- Front end of a removable linear drive that slides over a blind vacuum tube and hangs from it.
- Datum: the tube flange's seal face, distances outward along the tube. The flange's neck, 30 mm across, ends at 25. From there to 42 the tube has a smooth seat, 19.95 across.
- The drive's housing starts at 42: outside 74 × 37, inside 58 × 31 with 3 mm corner radii, M4 threads 33 mm to each side of the axis.
- A lead screw runs parallel, 21 mm to the side, in a plain bush 10 mm outside.
- The drive weighs 2 kg, centred 150 mm beyond the seat, and pushes with up to 16 N.
- It must come off and go back quickly, without tools on the vacuum side. It is taken off before any bake.
- 32 a year.

The tube is the only support, so grip length counts. The plate itself is 7 mm thick; a 30 mm hub adds 10, and the bore of 20 bears on all 17 mm of the seat. The overhang, 2 kg at 0.16 m from the grip's middle, is 3.1 N m, or about 270 N at each end of the grip, which is light for aluminium.

- The hub stops against the flange's neck and so sets the drive's position.
- One M5 set screw through the hub holds it. Loosen that, and the whole drive slides off.
- Four pegs, 5.8 across and 2 high, fit the housing's inside corners and centre it. Two 4.5 holes take its screws.
- The bush's bore is 10, at 21 mm.

It is milled from 6061 plate, 76 × 39, with pegs and both bores finished in one set-up so that tube, screw and housing stay parallel. It is then anodised black.

The part in build123d (millimetres):

```python
"""Drive nose."""

from build123d import *

CLEAR = {3: 3.4, 4: 4.5, 5: 5.5, 6: 6.6, 8: 9}
RUN = 0.1
NOSE_Z, HOUSING_Z, HOUSING, HOUSING_ROOM, HOUSING_SCREW_X = 35, 42, (74, 37), (58, 31), 33
THIMBLE_SEAT = 20
THIMBLE_NECK = 30
NOSE_HUB_Z = 25
NOSE_SCREW = 5
SCREW_X = 21
BUSH_D = 10
ROOM_CORNER, PEG_HIGH = 3, 2  # pegs in the housing's corners centre it on the nose
ADD = Mode.ADD
CUT = Mode.SUBTRACT
HERE = Location()
ALONG_Y = Rot(-90, 0, 0)


def spots(at):
    """One place or a list of them, as locations."""
    return [p if isinstance(p, Location) else Pos(*p) for p in (at if isinstance(at, list) else [at])]


def square_of(x, y=None):
    return [Pos(i * x / 2, j * (y or x) / 2) for i in (-1, 1) for j in (-1, 1)]


def rod(d, z0, z1, at=HERE, mode=ADD):
    with Locations(*[p * Pos(0, 0, (z0 + z1) / 2) for p in spots(at)]):
        Cylinder(d / 2, abs(z1 - z0), mode=mode)


def bore(d, z0, z1, at=HERE):
    rod(d, z0, z1, at, CUT)


def raised(sketch, z0, z1, at=HERE, mode=ADD):
    for p in spots(at):
        extrude(p * Pos(0, 0, z0) * sketch, amount=z1 - z0, dir=Plane(p).z_dir, mode=mode)


def slab(w, h, z0, z1, r=0, at=HERE, mode=ADD):
    with BuildSketch() as plan:
        RectangleRounded(w, h, r) if r else Rectangle(w, h)
    raised(plan.sketch, z0, z1, at, mode)


def housing_screws():
    return [Pos(s * HOUSING_SCREW_X, 0) for s in (-1, 1)]


def housing_pegs(z0, z1):
    rod(2 * (ROOM_CORNER - RUN), z0, z1, square_of(*(side - 2 * ROOM_CORNER for side in HOUSING_ROOM)))


def nose_set_screw():
    return Pos(0, (THIMBLE_SEAT - RUN / 2) / 2 + 5, (NOSE_HUB_Z + NOSE_Z) / 2) * ALONG_Y


with BuildPart() as plate:
    slab(HOUSING[0] + 2, HOUSING[1] + 2, NOSE_Z, HOUSING_Z, 3)
    rod(THIMBLE_NECK, NOSE_HUB_Z, NOSE_Z)  # the hub carries the overhanging drive
    housing_pegs(HOUSING_Z, HOUSING_Z + PEG_HIGH)
    bore(THIMBLE_SEAT, NOSE_HUB_Z, HOUSING_Z)
    bore(BUSH_D, NOSE_Z, HOUSING_Z, (SCREW_X, 0))
    bore(CLEAR[4], NOSE_Z, HOUSING_Z, housing_screws())
    bore(NOSE_SCREW, -7, 1, nose_set_screw())

result = plate.part
```
